This housing closes the back of a 180 mm square servo motor. Distances run rearward from the stator joint.

- Stator: 160 mm register, 5 mm deep. Four M8 rods at (±81, ±46), 10 kN each, end at 67 mm.
- End turns: radius 72.1 mm, reaching 34 mm.
- Steel bearing sleeve: 72.09 mm outside, from 29 to 48.5 mm; 470 N radial.
- Wave spring behind the bearing: 52.6 mm inside, 61.4 mm outside, 2.5 mm of room; presses on the housing at 48.5 mm with 140 N.
- Encoder: diaphragm of 128 mm seated at 55 mm by four M4 on a 116 mm circle, at 45°.
- Rear cover joint at 111 mm: lip of 145 mm, 3 mm high, on a 1.2 mm packing; four M5 on a 160 mm circle, at 45°.
- Connector plate, 85 mm square, centred at 60.5 mm, on a 1.2 mm gasket that lies 97 mm above the axis: four M4 on a 65 mm square; hood, four M5 on an 86 mm square.
- Leads reach the connectors from winding and encoder; one earth screw.
- No fan; body up to 90 °C.
- 1,500 a year.

One casting joins two rooms and a connector box. A356 is light, carries heat well and suits a gravity die, with a slide for the box.

A 9 mm wall separates winding and encoder. Its boss, 8 mm thick round the sleeve, is stiffened by six ribs. The box straddles this wall and its pocket opens into both rooms, so all leads rise directly to the plate.

The front 58 mm keeps the motor's square outline, and the rod nuts seat on its back at 57 mm. Behind it the body shrinks to a 157 mm barrel, with four fins a side for cooling. Two ears below and a thicker crown on top take the cover screws.

The outside has 0.5° of draft from a parting through the box. Fits carry 1.5 mm of stock and are turned: a 159.95 mm spigot, the 72 mm sleeve seat, the encoder pads and a 145.5 mm rear register.

The square part's lobes are heavy for a casting, so the first ones should be cut open and checked.

The model, in build123d:

```python
"""Rear housing.

z = 0 is the stator joint and Z points to the shaft end, so the brief's rearward distances are negative here; Y is up.
Only STACK_FRONT, STACK_REAR, HOUSING_X and REAR_BEARING_X count from the motor's front flange.
"""

import functools
import math
from build123d import *

FRAME = 180
HEIGHT = FRAME / 2
LOBE, LOBE_R = 54, 8
NOTCH_R, NOTCH_FILLET = 86.5, 1.5
TIE_X, TIE_Y = 81, 46
SPIGOT_D, SPIGOT_H, SPIGOT_PLAY = 160, 4.5, 0.05
ROOM_R = 76  # room for the end turns
DIAGONALS = (45, 135, 225, 315)
TAP_DRILL = {3: 2.5, 4: 3.3, 5: 4.2, 8: 6.8}
CLEAR = {3: 3.4, 4: 4.5, 5: 5.5, 8: 9}
DRILL_POINT = 140
BRACKET_L = 49
END_PLATE_T = 5
STACK_L = 231
STACK_FRONT = -BRACKET_L - END_PLATE_T
STACK_REAR = STACK_FRONT - STACK_L
HOUSING_X = STACK_REAR - END_PLATE_T
REAR_BEARING, REAR_BEARING_X = (30, 62, 16), -320  # 6206
SQUARE_L, HOUSING_L, BARREL_R = 58, 111, 78.5
DIE_DRAFT, DIE_STOCK, DIE_BLEND = 0.5, 1.5, 1.5
FIN_Y, FIN_TIP, FIN_T = (-22.5, -7.5, 7.5, 22.5), 84.5, 4.5
EAR_W, EAR_R, EAR_CIRCLE = 16, 86, 160
BOX, BOX_TOP, BOX_Z, BOX_R, BOX_BLEND = 100, 97, -60.5, 6, 3
PARTING = BOX_Z + BOX / 2 - BOX_R
HOOD_PITCH, HOOD_TAP, HOOD_DRILL = 86, 10, 13
POCKET, POCKET_ARM, POCKET_FLOOR = 76, 52, 55
BULKHEAD_FRONT, BULKHEAD_REAR, ENCODER_ROOM_R = -42, -51, 71
BOSS_R, BOSS_Z, SPRING_ROOM, BOSS_LIP_D = 44, -29, 2.5, 50
INSERT_D = 72
SPRING_Z = REAR_BEARING_X - HOUSING_X - REAR_BEARING[2] - SPRING_ROOM
PAD_CIRCLE, PAD_D, PAD_Z, PAD_TAP = 116, 12, -55, 10
SPOT_D = 18
SPOT_DEPTH = 1
EARTH_X, EARTH_Z, EARTH_Y, EARTH_SPOT = 18, -46.5, 54, 14
EAR_TAP, EAR_DRILL = 14, 18
REGISTER_R = 72.5
REGISTER_PLAY = 0.25
REGISTER_DEPTH = 2.5
PLATE_PITCH = 65
PLATE_TAP, PLATE_DRILL = 9, 12
BASE = (Align.CENTER, Align.CENTER, Align.MIN)


def tan(angle):
    return math.tan(math.radians(angle))


def polar(radius, angle):
    return radius * math.cos(math.radians(angle)), radius * math.sin(math.radians(angle))


def corners(x, y):
    return [(x, y), (-x, y), (-x, -y), (x, -y)]


def C(size):
    return "chamfer", size


def R(size):
    return "radius", size


def rearward(z):
    """The plane at z that faces the back of the motor."""
    return Plane((0, 0, z), x_dir=(-1, 0, 0), z_dir=(0, 0, -1))


def outline(points, plane=Plane.XZ):
    """A closed sketch through corners (u, v), or (u, v, C(...) or R(...)); on XZ it is a half section to revolve."""
    with BuildSketch(plane, mode=Mode.PRIVATE) as sketch:
        Polygon(*[point[:2] for point in points], align=None)
        for u, v, (kind, size) in (point for point in points if len(point) == 3):
            corner = sketch.vertices().sort_by_distance((u, v, 0))[0]
            (chamfer if kind == "chamfer" else fillet)(corner, size)
    return sketch.sketch


def point_length(d):
    return d / 2 / tan(DRILL_POINT / 2)


def tapped(d, thread, drilled):
    """A tapped hole from z = 0 down, with its countersunk mouth and the drill's point."""
    core = TAP_DRILL[d] / 2
    with BuildPart(mode=Mode.PRIVATE) as hole:
        revolve(outline([(0, 0), (0.55 * d, 0), (d / 2, -0.05 * d), (d / 2, -thread), (core, -thread), (core, -drilled), (0, -drilled - point_length(2 * core))]), Axis.Z)
    return hole.part


def inside_corners(sketch, radius):
    """The vertices of a sketch that lie on a circle about its middle, but for the circle's own seam."""
    return [v for v in sketch.vertices() if abs(math.hypot(v.X, v.Y) - radius) < 1e-3 and abs(v.Y) > 1e-3]


def frame_outline(plane=Plane.XY, notch_fillet=NOTCH_FILLET):
    with BuildSketch(plane, mode=Mode.PRIVATE) as sketch:
        RectangleRounded(FRAME, 2 * LOBE, LOBE_R)
        RectangleRounded(2 * LOBE, FRAME, LOBE_R)
        Circle(NOTCH_R)
        fillet(inside_corners(sketch, NOTCH_R), notch_fillet)
    return sketch.sketch


def pocket_outline(plane=Plane.XY):
    """The opening of the connector box, with a boss left in each corner."""
    with BuildSketch(plane, mode=Mode.PRIVATE) as sketch:
        RectangleRounded(POCKET, POCKET_ARM, 4)
        RectangleRounded(POCKET_ARM, POCKET, 4)
        fillet(inside_corners(sketch, math.hypot(POCKET_ARM, POCKET_ARM) / 2), 6)
    return sketch.sketch


TIE_HOLES = corners(TIE_X, TIE_Y)
EAR_HOLES = [polar(EAR_CIRCLE / 2, a) for a in DIAGONALS]
PAD_HOLES = [polar(PAD_CIRCLE / 2, a) for a in DIAGONALS]
HOOD_HOLES, PLATE_HOLES = corners(HOOD_PITCH / 2, HOOD_PITCH / 2), corners(PLATE_PITCH / 2, PLATE_PITCH / 2)
HOUSING_JOINT = [(ROOM_R - 2, SPIGOT_H), ((SPIGOT_D - SPIGOT_PLAY) / 2, SPIGOT_H, C(0.5)), ((SPIGOT_D - SPIGOT_PLAY) / 2, 0, R(0.4)), (104, 0)]
HOUSING_BORE = [(BOSS_R + 2, BOSS_Z), (INSERT_D / 2, BOSS_Z, C(0.8)), (INSERT_D / 2, SPRING_Z, R(0.4)), (BOSS_LIP_D / 2, SPRING_Z), (BOSS_LIP_D / 2, BULKHEAD_REAR - 2)]
HOUSING_REAR = [(EAR_R + 8, -HOUSING_L), (REGISTER_R + REGISTER_PLAY, -HOUSING_L, C(0.3)), (REGISTER_R + REGISTER_PLAY, -HOUSING_L + REGISTER_DEPTH, R(0.4)),
                (ENCODER_ROOM_R - 2, -HOUSING_L + REGISTER_DEPTH)]
BOX_PLANE = Plane((0, BOX_TOP, BOX_Z), x_dir=(0, 0, 1), z_dir=(0, 1, 0))


def housing_pocket():
    """What the die's slide forms in the connector box."""
    over = DIE_STOCK + 3
    with BuildPart(mode=Mode.PRIVATE) as pocket:
        extrude(pocket_outline(Plane((0, BOX_TOP + over, BOX_Z), x_dir=(0, 0, 1), z_dir=(0, -1, 0))), BOX_TOP + over - POCKET_FLOOR, taper=1.5)
    return pocket.part


def housing_rooms():
    """What the two halves of the die form inside: the rooms for end turns and encoder, with ribs and pads."""
    front, rear, boss = SPIGOT_H + DIE_STOCK, -HOUSING_L - DIE_STOCK, BOSS_Z + DIE_STOCK
    seat, lip = INSERT_D / 2 - DIE_STOCK, BOSS_LIP_D / 2 - DIE_STOCK
    with BuildPart(mode=Mode.PRIVATE) as motor_room:
        revolve(outline([(0, front), (ROOM_R, front), (ROOM_R - 1.6, BULKHEAD_FRONT, R(4)), (BOSS_R + 0.5, BULKHEAD_FRONT, R(4)), (BOSS_R, boss), (seat, boss),
                         (seat - 0.7, SPRING_Z + DIE_STOCK, R(2)), (lip, SPRING_Z + DIE_STOCK), (lip - 0.2, BULKHEAD_REAR), (0, BULKHEAD_REAR)]), Axis.Z)
        with BuildPart(mode=Mode.PRIVATE) as rib:
            with BuildSketch(Plane.XY.offset(BULKHEAD_FRONT - 1)):
                with Locations(((BOSS_R + ROOM_R) / 2, 0)):
                    Rectangle(ROOM_R - BOSS_R + 6, 6)
            extrude(amount=12, taper=3)
            split(bisect_by=Plane((BOSS_R, 0, BOSS_Z - 4), z_dir=(0.18, 0, 1)), keep=Keep.BOTTOM)
        with PolarLocations(0, 6, 30):
            add(rib.part, mode=Mode.SUBTRACT)
    with BuildPart(mode=Mode.PRIVATE) as encoder_room:
        revolve(outline([(0, BULKHEAD_REAR), (ENCODER_ROOM_R - 1.6, BULKHEAD_REAR, R(4)), (ENCODER_ROOM_R, rear), (0, rear)]), Axis.Z)
        with Locations(rearward(BULKHEAD_REAR)), Locations(*PAD_HOLES):
            Cone(PAD_D / 2 + 0.5, PAD_D / 2, BULKHEAD_REAR - PAD_Z + DIE_STOCK, align=BASE, mode=Mode.SUBTRACT)
    return motor_room.part, encoder_room.part


def connector_box():
    """The box as cast, drafted both ways from the parting."""
    half, top = BOX / 2, BOX_TOP + DIE_STOCK
    front, rear = BOX_Z + half, BOX_Z - half
    side = [(PARTING, half), (rear, half - (PARTING - rear) * tan(DIE_DRAFT), R(BOX_R))]
    with BuildPart(mode=Mode.PRIVATE) as box:
        with BuildSketch(Plane.ZX.offset(POCKET_FLOOR)):
            with Locations((BOX_Z, 0)):
                RectangleRounded(BOX, BOX, BOX_R)
            split(bisect_by=Plane.YZ.offset(PARTING))
            add(outline([*side, *[(p[0], -p[1], *p[2:]) for p in side[::-1]]], Plane.XY))
        extrude(amount=top + 2 - POCKET_FLOOR)
        extrude(outline([(0, front + 1), (top + 0.8, front + 1), (top + 1, PARTING), (top - 0.5, rear - 1), (0, rear - 1)], Plane.YZ), half + 1, both=True, mode=Mode.INTERSECT)
    return box.part


def boxed_square(plane, length):
    """The square part on one side of the parting, with its share of the box and the blend at the box's root."""
    with BuildPart(mode=Mode.PRIVATE) as square:
        extrude(frame_outline(plane), length, taper=DIE_DRAFT)
        add(connector_box())
        split(bisect_by=plane)
        on_top = square.edges().filter_by(lambda e: all(abs(v.X) < BOX / 2 + 0.01 and HEIGHT - 1.5 < v.Y < HEIGHT + 0.01 for v in e.vertices()))
        fillet([e for e in on_top if 1 - SQUARE_L < e.center().Z < 1 + BOX_Z + BOX / 2 and abs(e.center().Z - PARTING) > 0.01], BOX_BLEND)
    return square.part


@functools.cache
def housing_skin():
    """The outside as cast: square part, finned barrel and connector box, drafted both ways from the parting."""
    grown = (HOUSING_L + PARTING) * tan(DIE_DRAFT)
    barrel, crown = BARREL_R + grown, NOTCH_R - 0.2
    edge = math.degrees(math.asin((LOBE + 0.5) / crown))
    with BuildPart() as skin:
        add(boxed_square(rearward(PARTING), SQUARE_L + PARTING))
        fillet([e for e in skin.edges() if abs(e.center().Z + SQUARE_L) < 0.01 and e.center().Y < LOBE + 0.5], 1.2)
        add(boxed_square(Plane.XY.offset(PARTING), DIE_STOCK - PARTING))
        with BuildSketch(rearward(PARTING)) as round_part:
            Circle(crown)
            with BuildSketch(mode=Mode.PRIVATE) as kept:
                Polygon(polar(60, edge - 4), polar(100, edge + 1.5), (0, 140), polar(100, 178.5 - edge), polar(60, 184 - edge), align=None)
                with PolarLocations(EAR_R, 2, DIAGONALS[2], 180):
                    Rectangle(30, EAR_W + 2 * grown)
            add(kept.sketch, mode=Mode.INTERSECT)
            with Locations(*[(0, y) for y in FIN_Y]):
                RectangleRounded(2 * FIN_TIP + grown, FIN_T + grown, 1.8)
            Circle(barrel)
            fillet(inside_corners(round_part, barrel), 2)
            fillet(inside_corners(round_part, crown), 2.5)
        extrude(amount=HOUSING_L + PARTING + DIE_STOCK, taper=DIE_DRAFT)
        revolve(outline([(0, 0), (SPIGOT_D / 2 + DIE_STOCK + 0.3, 0), (SPIGOT_D / 2 + DIE_STOCK, SPIGOT_H + DIE_STOCK), (0, SPIGOT_H + DIE_STOCK)]), Axis.Z)
        roots = ((barrel, -SQUARE_L), (crown, BOX_Z - BOX / 2))  # of the barrel and of the box
        fillet([e for e in skin.edges().filter_by(GeomType.CIRCLE) if any(abs(e.radius - r) < 1 and abs(e.center().Z - z) < 0.01 for r, z in roots)], DIE_BLEND)
    return skin.part


@functools.cache
def rear_housing_casting():
    with BuildPart() as casting:
        add(housing_skin())
        for room in (*housing_rooms(), housing_pocket()):
            add(room, mode=Mode.SUBTRACT)
    return casting.part


with BuildPart() as housing:
    add(rear_housing_casting())
    back = -HOUSING_L - 5
    revolve(outline([(0, 10), (HOUSING_JOINT[-1][0], 10), *HOUSING_JOINT[::-1], (HOUSING_BORE[0][0], SPIGOT_H), *HOUSING_BORE, (BOSS_LIP_D / 2, PAD_Z), (PAD_CIRCLE / 2 + PAD_D / 2 + 2, PAD_Z),
                     (PAD_CIRCLE / 2 + PAD_D / 2 + 2, HOUSING_REAR[-1][1]), *HOUSING_REAR[-2::-1], (HOUSING_REAR[0][0], back), (0, back)]), Axis.Z, mode=Mode.SUBTRACT)
    with Locations(rearward(-SQUARE_L - 1)), Locations(*TIE_HOLES):
        CounterBoreHole(CLEAR[8] / 2, SPOT_D / 2, 1 + SPOT_DEPTH, SQUARE_L + 2)
    with Locations(rearward(-HOUSING_L)), Locations(*EAR_HOLES):
        add(tapped(5, EAR_TAP, EAR_DRILL), mode=Mode.SUBTRACT)
    with Locations(rearward(PAD_Z)), Locations(*PAD_HOLES):
        add(tapped(4, PAD_TAP, BULKHEAD_FRONT - PAD_Z + 1), mode=Mode.SUBTRACT)
    with Locations(BOX_PLANE):
        Box(BOX + 2, BOX + 2, 10, align=BASE, mode=Mode.SUBTRACT)
        with Locations(*HOOD_HOLES):
            add(tapped(5, HOOD_TAP, HOOD_DRILL), mode=Mode.SUBTRACT)
        with Locations(*PLATE_HOLES):
            add(tapped(4, PLATE_TAP, PLATE_DRILL), mode=Mode.SUBTRACT)
        with Locations((EARTH_Z - BOX_Z, EARTH_X, EARTH_Y - BOX_TOP)):  # earth screw
            Cylinder(EARTH_SPOT / 2, 2, align=BASE, mode=Mode.SUBTRACT)
            add(tapped(4, PLATE_TAP, PLATE_DRILL), mode=Mode.SUBTRACT)

result = housing.part
```
